A pane covers the number drums of a pipette, so that the user can read them and dirt stays out.

- It sits in an opening of 7.4 x 23 mm, corner radius 1.2 mm, in a black polycarbonate panel 1.6 mm thick.
- Datum: the drums' axis and the opening's centre. The panel's outer face is a cone of 13.2 mm radius at that height, growing 0.01 mm per mm upward. The pane must be flush with it.
- Behind the panel, two rails leave 11 mm between them. The drums have a radius of 7.5 mm.
- It must not fall out or be pushed in by a finger.
- Wiped with 70% ethanol; steam at 121 °C for 20 minutes.
- Quantity: 60,000 a year.

Clear PC suits this pane: it is transparent, stands 121 °C and welds to the polycarbonate panel. It is injection moulded in polished steel.

The pane is 7.3 x 22.9 mm, 0.05 mm clear all round, and its face follows the panel's cone. A flange 1 mm thick reaches 1 mm behind the panel on every side. It gives the ultrasonic weld its area, and hides both weld and gate. At 9.4 mm wide it fits between the rails.

The whole is 2.6 mm thick, and the weld's film sets it back by 0.07 mm, so its back lies at a radius of 10.5 mm, 3 mm clear of the drums. The panel is loaded from behind: the flange can't pass outward through the opening, and the weld must take a finger's push inward. A plain flange, face to face with the panel, would have nothing to start the melt, and its weld couldn't be relied on. So a pointed ridge runs all round the flange's front, 0.4 mm wide and 0.35 mm high, midway across its 1 mm overlap. Its section of 0.4 x 0.35 / 2 = 0.07 mm² melts to a film of about 0.07 mm, so the pane stays flush within 0.1 mm. The ridge is 65 mm long, so the film covers about 65 mm²: a push of 50 N loads it with 0.8 N/mm², and PC yields at about 60.

The part in build123d (millimetres):

```python
"""Window. Z is the drums' axis, the opening's centre is at Z = 163.5, and the pane faces -Y."""

from functools import cache
from build123d import *

PLAY = 0.1
FOOT_Z = 142
TOP_Z = 242
FRONT_R, FRONT_LEAN, PANEL_WALL = 13, 0.01, 1.6
WINDOW_W, WINDOW_H, WINDOW_Z = 7.4, 23, 163.5
RIDGE_W, RIDGE_H = 0.4, 0.35  # starts the ultrasonic weld, and melts to a film


def turned(*outline, mode=Mode.ADD):
    """Revolves an outline of (radius, height) corners about Z."""
    with BuildSketch(Plane.XZ) as section:
        Polygon(*outline, align=None)
    revolve(section.sketch, Axis.Z, mode=mode)


def front_r(z):
    return FRONT_R + FRONT_LEAN * (z - FOOT_Z)


@cache
def front_cone(depth=0):
    """The cone of the panel's outer face, or one `depth` under it."""
    with BuildPart() as cone:
        turned((0, FOOT_Z), (FRONT_R - depth, FOOT_Z), (front_r(TOP_Z + 1) - depth, TOP_Z + 1), (0, TOP_Z + 1))
    return cone.part


def rounded_prism(width, height, z, y0, y1, corner=1.2, mode=Mode.ADD):
    with BuildSketch(Plane.XZ.offset(-y0)) as outline, Locations((0, z)):
        RectangleRounded(width, height, corner)
    extrude(outline.sketch, y1 - y0, dir=(0, 1, 0), mode=mode)


with BuildPart() as ridged:  # the cone of the panel's inner face, with the ridge on it; the ridge's lower half is buried
    add(front_cone(PANEL_WALL))
    x, low, high = (WINDOW_W + 1) / 2, WINDOW_Z - (WINDOW_H + 1) / 2, WINDOW_Z + (WINDOW_H + 1) / 2
    for z in (low, high):
        r = front_r(z) - PANEL_WALL
        turned((r - RIDGE_H, z - RIDGE_W), (r + RIDGE_H, z), (r - RIDGE_H, z + RIDGE_W))
    y = -((front_r(low) - PANEL_WALL) ** 2 - x ** 2) ** 0.5
    with BuildSketch(Plane.XY.offset(low)):  # the upright sides point the way the mould opens, and lean with the cone
        Polygon((x - RIDGE_W, y + RIDGE_H), (x, y - RIDGE_H), (x + RIDGE_W, y + RIDGE_H), align=None)
        mirror(about=Plane.YZ)
    extrude(amount=high - low, dir=(0, -FRONT_LEAN, 1))
with BuildPart() as flange:
    rounded_prism(WINDOW_W + 2, WINDOW_H + 2, WINDOW_Z, -20, 0)
    add(ridged.part, mode=Mode.INTERSECT)
with BuildPart() as window:
    rounded_prism(WINDOW_W - PLAY, WINDOW_H - PLAY, WINDOW_Z, -20, 0)
    add(front_cone(), mode=Mode.INTERSECT)
    add(flange.part)
    add(front_cone(PANEL_WALL + 1), mode=Mode.SUBTRACT)

result = window.part
```
